- Connects a fan's split hub to its spindle. One for each machine, 30 a year.
- Datum: the spindle's shoulder, 35 mm across; distances run from there toward the spindle's nose.
- Spindle: stainless 304, 30 mm, from 0 to 83, with an 8 × 7 × 50 key. An M20 nut and washer clamp from the nose end.
- Hub: an aluminium stack 50 mm long with a 60 mm bore, from 35 to 85. Six M8 screws on a 90 mm circle come through it from the nose end and reach 10 mm past it.
- A fixed bearing cap lies 9 mm behind the shoulder plane.
- Load: 117 N·m at 2,600 rpm. The hub must run true, as it carries twelve blades.
- Wet air; the fan may stand for months and must still come apart.

Running true comes first, so bore, spigot and flange face are turned in one setting. The spigot is 59.94 mm across and 50 long: both halves of the hub sit on the same surface. Their 60 mm bore leaves 0.06 mm of play, so each half can still sit 0.03 mm off centre, and the fan must be balanced after it is screwed to the boss.

The flange, 114 across and 14 thick, takes the hub's face. Its six holes are tapped M8, so the screws' last 10 mm have full thread and no nuts are needed on the side near the bearing.

A 54 mm neck runs on to the shoulder. The boss is 85 long on an 83 mm seat, so the nut clamps the boss and not the spindle.

The keyway is cut right through. At 117 N·m the key carries 117 / 0.015 = 7.8 kN, about 62 MPa on its flank. Stainless 304 keeps the 30 mm bore from rusting on to the spindle. But bare 304 galls on 304, and in wet air the aluminium hub corrodes against the spigot, so bore and spigot must both be coated with anti-seize paste at assembly.

The model, in CadQuery:

```python
"""Fan boss. The spindle's shoulder is at z = -145, and its nose points to -z."""

import cadquery as cq

FAN_Z = -205
HUB_T = 25
HUB_BORE = 60
HUB_BOLT_R = 45
SPINDLE_D = 30
KEY_W = 8

BOSS_Z = (FAN_Z - HUB_T, FAN_Z + HUB_T + 35)

back, front = BOSS_Z
flange = FAN_Z + HUB_T

# Hub spigot, flange and front boss
part = (
    cq.Workplane("XY", origin=(0, 0, back))
    .circle(HUB_BORE / 2 - 0.03)
    .extrude(flange - back)
    .union(cq.Workplane("XY", origin=(0, 0, flange)).circle(57).extrude(14))
    .union(cq.Workplane("XY", origin=(0, 0, flange + 14)).circle(27).extrude(front - flange - 14))
)
part = part.faces("<Z or >Z").edges().chamfer(1)
part = part.edges("%CIRCLE").edges(cq.selectors.RadiusNthSelector(-1)).chamfer(1)

# Spindle bore
part = part.faces(">Z").workplane(origin=(0, 0, 0)).hole(SPINDLE_D)
part = part.faces("<Z or >Z").edges(cq.selectors.RadiusNthSelector(0)).chamfer(0.5)

# Keyway
keyway = cq.Workplane("XY", origin=(0, 0, back)).box(
    SPINDLE_D / 2 + 3.3, KEY_W, front - back, centered=(False, True, False)
)
part = part.cut(keyway)

# Hub bolt holes
bolt_holes = (
    cq.Workplane("XY", origin=(0, 0, flange))
    .polarArray(HUB_BOLT_R, 30, 360, 6)
    .circle(8 / 2)
    .extrude(14 + 1)
)
result = part.cut(bolt_holes)
```
